This part sits between the beam of a belt actuator and its drive housing. Millimetres: y from the centre plane, z from the bed.
- Beam: 70 wide to z 28.5, 47 wide to z 45.8; only the beam may touch the bed.
- Belt: both runs pass through, within y ±9.2, z 23 to 38.
- M5 screws from housing to beam at (-29, 6) and (29, 23.5). Dowels, 5 x 30, sit 8 deep in the beam at (29, 6) and (-29, 23.5) and must reach at least 8 into the housing.
- End stops on the beam side: 5.95 mm spigots, 6 long, at y ±15.5, z 29.
- A seal band ends on top at z 45.8, under a bar 38.4 x 8 with M3 screws at y ±16.
- An M4 earth terminal that can be reached with the beam fitted.
- The motor's earth and heat pass from the housing through this part to the beam, over bare seats.
- Belt pull squeezes it with 494 N; the stops push it away from the beam with 222 N.
- Stay below z 60. 1,500 a year.

The dowels leave 30 - 8 - 8 = 14 mm at most. I take 13 mm: it gives the 8 mm bar a full seat, and leaves 5 mm behind the spigots' holes, which are 8 mm deep with their pilot.

Loads are small. When the motor drives the carriage against the stops, the belt squeezes the plate harder than the stops push it away, so it stays on the beam. The work is mostly holes in one flat piece, so it is milled from 6061 flat bar and powder coated. Both faces, all holes and all threads are masked and stay bare: the coat would insulate the earth terminal and the seats to beam and housing, and spoil the fits of the dowel and the spigots.

- The belt's window is 22 × 20 mm, with rounded corners and a chamfered edge on the beam side.
- One dowel hole is reamed to 5 mm; the other is 5.3 mm and only stops rotation.
- The bar's seat is 39 mm wide, level with the beam's top, between two rounded lugs that rise to z 56.
- The M4 earth thread is beside the beam's narrow upper part, 5 mm from its wall, which leaves room for a lug and washer.
- The foot stands 0.5 mm off the bed.

CAD program (CadQuery, mm):

```python
"""Stop plate."""

import cadquery as cq

BODY_W = 70
BODY_H = 45.8
FOOT_R = 2
TOP_R = 3
FOOT_GAP = 0.5  # under the pieces at both ends, so that the body alone seats on the bed
PORT_Y = 29
PORT_Z = (6, 23.5)
DOWEL_D = 5
DOWEL_FREE = 5.3  # in an end piece the lower dowel locates in H7, and the upper only clocks in this hole
BELT_Z = 30.5
WINDOW_W, WINDOW_H, WINDOW_R = 22, 20, 5
BAR_SCREWS = 32
STOP_Y = 15.5
STOP_Z = 29
SPIGOT_D = 6
SPIGOT_L = 6
STOP_PLATE_T, LUG_H, LUG_GAP, LUG_R = 13, 56, 39, 2
PLATE_EARTH, EARTH_THREAD = (0, -28.5, 39), 8  # M4 earth terminal, with room for its lug and washer beside the body
LEAD_IN = 0.4  # chamfer of seats, pilots and reamed holes
CLEARANCE = {2: 2.2, 3: 3.4, 4: 4.5, 5: 5.5}
COARSE = {2: 0.4, 3: 0.5, 4: 0.7, 5: 0.8, 6: 1}


def tapped(points, d, depth):
    """Blind threads; the core hole runs three pitches deeper."""
    return points.cboreHole(d - COARSE[d], d, depth, depth + 3 * COARSE[d])


plate = (
    cq.Workplane("YZ")
    .moveTo(0, FOOT_GAP)
    .lineTo(BODY_W / 2 - FOOT_R, FOOT_GAP)
    .tangentArcPoint((FOOT_R, FOOT_R))
    .lineTo(BODY_W / 2, LUG_H - TOP_R)
    .tangentArcPoint((-TOP_R, TOP_R))
    .lineTo(LUG_GAP / 2 + LUG_R, LUG_H)
    .tangentArcPoint((-LUG_R, -LUG_R))
    .lineTo(LUG_GAP / 2, BODY_H)
    .lineTo(0, BODY_H)
    .mirrorY()
    .extrude(STOP_PLATE_T)
)

# The belt's window, chamfered at the face that looks along -x
window = (
    cq.Workplane("YZ", origin=(0, 0, BELT_Z))
    .rect(WINDOW_W, WINDOW_H)
    .extrude(STOP_PLATE_T)
    .edges("|X")
    .fillet(WINDOW_R)
)
mouth = cq.selectors.BoxSelector(
    (-1, -WINDOW_W / 2 - 1, BELT_Z - WINDOW_H / 2 - 1),
    (1, WINDOW_W / 2 + 1, BELT_Z + WINDOW_H / 2 + 1),
    boundingbox=True,
)
plate = plate.cut(window).edges(mouth).chamfer(LEAD_IN)

# Holes from the face that looks along -x, placed by (z, y)
plate = (
    plate.copyWorkplane(cq.Workplane("ZY"))
    # The two screws, on one diagonal of the body's ports
    .pushPoints([(PORT_Z[0], -PORT_Y), (PORT_Z[1], PORT_Y)])
    .hole(CLEARANCE[5])
    # The two dowels, on the other diagonal
    .pushPoints([(PORT_Z[0], PORT_Y)])
    .cskHole(DOWEL_D, DOWEL_D + 2 * LEAD_IN, 90)
    .pushPoints([(PORT_Z[1], -PORT_Y)])
    .cskHole(DOWEL_FREE, DOWEL_FREE + 2 * LEAD_IN, 90)
    # Blind H7 holes for the stops; the pilot hole runs 1 deeper
    .pushPoints([(STOP_Z, -STOP_Y), (STOP_Z, STOP_Y)])
    .cskHole(SPIGOT_D, SPIGOT_D + 2 * LEAD_IN, 90, SPIGOT_L + 1)
    .pushPoints([(STOP_Z, -STOP_Y), (STOP_Z, STOP_Y)])
    .hole(SPIGOT_D - 0.2, SPIGOT_L + 2)
)
plate = tapped(plate.pushPoints([(PLATE_EARTH[2], PLATE_EARTH[1])]), 4, EARTH_THREAD)

# Bar screws, from above
top = cq.Workplane("XY", origin=(STOP_PLATE_T / 2, 0, BODY_H))
plate = tapped(
    plate.copyWorkplane(top).pushPoints([(0, -BAR_SCREWS / 2), (0, BAR_SCREWS / 2)]), 3, 6
)

result = plate
```
